Two plastic housings on a drone's roof carry the battery sockets. Design the seal between one housing and the roof; 80 a year.

Datum: the middle of the housing's foot, x along it. The foot is 140 x 40 mm with 7 mm corner radii, and only its 1.6 mm wall and four screw bosses touch down. The screws, 2.9 mm, come up through the roof at x = -58 and 42, y = ±13.5.

The roof has a slot of 34 x 26 mm, centred at x = -35, with laser-cut edges. Through it pass four power leads of 6.5 mm and a 3 mm signal cable, which shake in flight and must not chafe. Elsewhere the roof under the housing is closed.

Rain, dust and -20 to +45 °C.

The leads need protection as much as the joint needs a seal, and one sheet can do both. I take 1.5 mm EPDM, which stands weather and cold, and squeeze it to about 1.25 mm under the screws.

Its outline follows the foot, so the thin wall always stands on rubber. Round the leads the opening is 29 x 21 mm, 2.5 mm smaller than the roof's slot on every side. That lip covers the cut metal edge, and the leads touch rubber instead.

Where the roof is closed, a second opening of 70 x 16 mm leaves out rubber that would seal nothing. The four screw holes are 3.4 mm and have solid rubber round them, so water cannot follow a screw down. The laser cuts it all from flat sheet, with no tool to make.

The model, in build123d:

```python
"""Dock gasket."""

from build123d import *

CLEAR = {3: 3.4, 4: 4.5, 5: 5.5, 6: 6.6}
GASKET_T = 1.5
PAIR_X = 90  # from the drone's middle to the housing's, as DOCK_SLOT_X is to the slot's
DOCK = (140, 40)
DOCK_CORNER = 7
DOCK_SCREW_X = (-58, 42)
DOCK_SCREW_Y = 13.5
DOCK_SLOT_X, DOCK_SLOT, GASKET_LIP = 55, (34, 26), 2.5  # the lip keeps the leads off the roof's edge
DOCK_SCREWS = [(x, s * DOCK_SCREW_Y) for x in DOCK_SCREW_X for s in (-1, 1)]

with BuildPart() as gasket:
    with BuildSketch():
        RectangleRounded(*DOCK, DOCK_CORNER)
        with Locations((DOCK_SLOT_X - PAIR_X, 0)):
            RectangleRounded(DOCK_SLOT[0] - 2 * GASKET_LIP, DOCK_SLOT[1] - 2 * GASKET_LIP, 4, mode=Mode.SUBTRACT)
        with Locations((DOCK[0] / 5, 0)):
            RectangleRounded(DOCK[0] / 2, DOCK_SLOT[1] - 4 * GASKET_LIP, 4, mode=Mode.SUBTRACT)
    extrude(amount=GASKET_T)
    with Locations(*DOCK_SCREWS):
        Hole(CLEAR[3] / 2)

result = gasket.part
```
